One top cover a year for a robot's body; it also carries light controls. x is forward and y left of the axle's middle.

The body's top is 410 wide, from x = -213 to 219. M5 screws: x = -185, 0, 175 at y = ±195.

M4 fittings, with nuts below:
- hood (160, -95), (190, -95), (131, -20)
- switches (98, 120), (194, 120)
- servo (-183, 97.8), (-158, 97.8)
- mast stay (25, -64)
- terminals (188, 3), (188, -53)
- earth stud, its nut above (188, -72)

The mast socket's four M4 screws, at 57 radius round (25, 0) and 45° to the axes, must come out from above alone.

Cable grommets for 20 mm holes in 2 mm sheet: (118, 87), (128, -112), (25, -22), (160, 12). An M12 charging socket with flats 11 apart: (0, 100).

Rail supports, 15 long and 22 wide, stand on the frame at x = -135 and 210, y = ±140; they must not load the cover.

Everything here is holes in one plane, so the deck is a single laser-cut sheet: 5052, 432 × 406 mm. The grommets fix its thickness at 2 mm. With the rails off, its leads freed and six M5 screws out, it lifts away with all its controls.

The rails carry real weight, so their supports pass through four windows, 28 × 25 mm, and bear on the frame. The front two windows run out through the edge as notches, 18 mm deep. Without them the sheet would be squeezed under every rail screw.

Most fittings take plain 4.5 mm holes with nuts. The mast socket has to come off from above, so its four holes are 5.4 mm for self-clinching M4 nuts. The charging socket's hole has two flats, 11.3 mm apart, which stop it turning when its nut is tightened. Paint is masked round the earth stud, because its terminal needs bare metal.

CAD program (FreeCAD, mm):

```python
"""Deck."""

import math
import FreeCAD as App
import Part
from FreeCAD import Vector

M4_CLEAR = 4.5
M5_CLEAR = 5.5
SKIN, PLATE = 2, 3  # aluminium sheet; the deck is the thinner, left flat
TUBE = 20
FRAME_W = 410
FRAME_FRONT, FRAME_REAR = 220, -213  # the rear end at the top
SIDE_Y = (FRAME_W - TUBE) / 2
FRONT_X = FRAME_FRONT - TUBE / 2
TOP_CROSS_X = -135
PANEL_TOP_X = (-218, 219)
DECK_W = FRAME_W - 4
DECK_SCREWS_X = (-185, 0, 175)
GROMMET_HOLE = 20
CHARGE_AT = (0, 100)  # the radio's battery is charged here
RAIL_Y = 140
SADDLE_W = 22
SADDLE_T = 15
MAST_X = 25
MAST_D = 100
SOCKET_LUGS_R = 57
SOCKET_LUGS = (45, 135, 225, 315)
CLINCH_HOLE = 5.4  # the socket is screwed to M4 self-clinching nuts, so it lifts off the radio's battery
TAB_FOOT = 22
HOOD_LUGS = ((160, -95), (190, -95), (131, -20))
LUG_T = 4
STRIP_AT, STRIP_HOLES = (188, -25), 56
EARTH_AT = (188, -72)
SWITCH_Y = 104
SWITCH_FOOT = 24
SWITCH_FOOT_SCREWS = (98, 194)
LEVER_AT = (118, 463)
SERVO_FOOT = 24
SERVO_FOOT_SCREWS = (-183, -158)
PIVOT_L = 40
LINK_Y = SWITCH_Y - PIVOT_L + 0.2
GROMMETS = {"isolator": (LEVER_AT[0], 87), "servo": (128, -112), "radio": (MAST_X, -22), "lamp": (160, 12)}
UNIT_EAR = 4
SERVO_UP = 10  # case top above the ears' underside
SERVO_BH = 1.6  # collar's height
SERVO_SH = 3.8  # spline's height above the collar
CHARGE_NECK = 12  # major diameter of the neck's thread
CHARGE_FLATS = 11  # across the neck's two flats
SIDES = (-1, 1)


def polar(r, angle, about=(0, 0)):
    return about[0] + r * math.cos(math.radians(angle)), about[1] + r * math.sin(math.radians(angle))


def rounded_plate(length, width, radius, x, y, z, height):
    """A plate centred on x, y, its upright edges rounded."""
    box = Part.makeBox(length, width, height, Vector(x - length / 2, y - width / 2, z))
    upright = [e for e in box.Edges if e.BoundBox.ZLength > height / 2]
    return box.makeFillet(radius, upright)


def hole(diameter, at):
    return Part.makeCylinder(diameter / 2, SKIN + 2, Vector(at[0], at[1], -1))


HORN_SEAT = SERVO_UP + SERVO_BH + SERVO_SH
HORN_TOP = HORN_SEAT + 2.2
SERVO_Y = LINK_Y + HORN_TOP
SOCKET_HOLES = [polar(SOCKET_LUGS_R, a, (MAST_X, 0)) for a in SOCKET_LUGS]
DECK_BOLTS = ([(*p, LUG_T) for p in HOOD_LUGS]
              + [(x, SWITCH_Y + SWITCH_FOOT - 8, PLATE) for x in SWITCH_FOOT_SCREWS] + [(x, SERVO_Y + SERVO_FOOT - 8, SKIN) for x in SERVO_FOOT_SCREWS]
              + [(MAST_X, 8 - MAST_D / 2 - TAB_FOOT, SKIN)] + [(STRIP_AT[0], STRIP_AT[1] + s * STRIP_HOLES / 2, UNIT_EAR) for s in SIDES])  # x, y, thickness of the foot

flats = Part.makeBox(2 * CHARGE_NECK, CHARGE_FLATS + 0.3, SKIN + 2,
                     Vector(CHARGE_AT[0] - CHARGE_NECK, CHARGE_AT[1] - (CHARGE_FLATS + 0.3) / 2, -1))
socket_hole = hole(CHARGE_NECK + 0.3, CHARGE_AT).common(flats)

deck = rounded_plate(PANEL_TOP_X[1] - FRAME_REAR, DECK_W, 4, (FRAME_REAR + PANEL_TOP_X[1]) / 2, 0, 0, SKIN)
cuts = [hole(M5_CLEAR, (x, s * SIDE_Y)) for s in SIDES for x in DECK_SCREWS_X]
cuts += [hole(M4_CLEAR, p) for p in DECK_BOLTS + [EARTH_AT]]
cuts += [hole(CLINCH_HOLE, p) for p in SOCKET_HOLES]
cuts += [hole(GROMMET_HOLE, p) for p in GROMMETS.values()]
cuts.append(socket_hole)
cuts += [rounded_plate(SADDLE_T + 13, SADDLE_W + 3, 2, x, s * RAIL_Y, -1, SKIN + 2)
         for s in SIDES for x in (TOP_CROSS_X, FRONT_X + 5)]  # the saddles stand on the frame
deck = deck.cut(cuts)

result = deck
Part.show(result)
```
